The oil tank of an EDM machine has a side-hung front door, 22 kg, on two hinges 254 mm apart. Design the tank's half of the hinge. Both hinges use the same piece, so we need 240 a year.

Datum: pin axis; x right, y toward the tank.

- **Tank:** its front face lies at y 41 and the outer face of its right wall at x 5. The lug is welded on at this corner.
- **Pin:** 8 mm, 26 mm long, fixed in the lug.
- **Door strap:** runs to the left when shut and turns on the pin. Its fork has a 10.6 mm slot that ends 13 mm from the axis; beyond that the strap is solid. Its outer face lies at y -2.
- **Stop:** the lug must stop the door at 110° open, on that outer face.

The door's centre of mass is 567 mm from the pin, so each lug takes 22 x 9.81 x 567 / 254 = 0.5 kN sideways. Oil drips on it.

Pin seat, arm and door stop all lie in one plane, so a single profile cut by laser from 10 mm S235 plate does all three jobs. The plate stays as rolled: the 10.6 mm fork leaves 0.3 mm on each side. Order plate cut from coil, which at this thickness is at most 0.4 mm over size; heavy plate may be 0.9 mm over and would not enter the fork.

- **Arm:** 20 mm wide between pin and tank. At the tank's front face the sideways force gives 500 x 41 / (10 x 20² / 6) = 31 MPa.
- **Leg:** the arm runs on for 70 mm along the right wall. This gives long seams beside the corner, where a weld on the front edge alone would be only 7 mm long.
- **Pin seat:** a 19 mm eye, reamed to 7.98 mm, grips the pin, so only the strap turns.
- **Nose:** its edge lies where the strap's outer face arrives at 110°. It reaches 20 mm from the pin. The first 13 mm face the open fork, so the last 7 mm meet solid strap.

The part in CadQuery (millimetres):

```python
"""Hinge lug."""

import math
import cadquery as cq

PRESS = 0.02  # a pressed pin's hole is reamed so much under its size

TANK_T = 3
CHAMBER_L = 1130
PARTITION_X = 226
TANK_L = PARTITION_X + CHAMBER_L + 2 * TANK_T
DOOR_OPEN = 110
HINGE_X = 1357
HINGE_Y = -41
LUG_T = 10
LUG_LEG = 13
LUG_NOSE = 20
PIN_D = 8

wall = TANK_L - HINGE_X
turn = math.radians(DOOR_OPEN)
root = (2 * math.sin(turn), -2 * math.cos(turn))
tip = (root[0] - LUG_NOSE * math.cos(turn), root[1] - LUG_NOSE * math.sin(turn))  # the strap stops on this nose

lug = (
    cq.Workplane("XY")
    .polyline([
        (-2, 0),
        root,
        tip,
        (wall + LUG_LEG, tip[1]),
        (wall + LUG_LEG, 70 - HINGE_Y),
        (wall, 70 - HINGE_Y),
        (wall, -HINGE_Y),
        (-2, -HINGE_Y),
    ])
    .close()
    .extrude(LUG_T / 2, both=True)
)
lug = lug.edges("|Z").edges(">X and <Y").fillet(5)
lug = lug.edges("|Z").edges(">X and >Y").fillet(3)

lug = lug.union(cq.Workplane("XY").circle(19 / 2).extrude(LUG_T / 2, both=True))
lug = lug.cut(cq.Workplane("XY").circle((PIN_D - PRESS) / 2).extrude(LUG_T, both=True))

result = lug
```
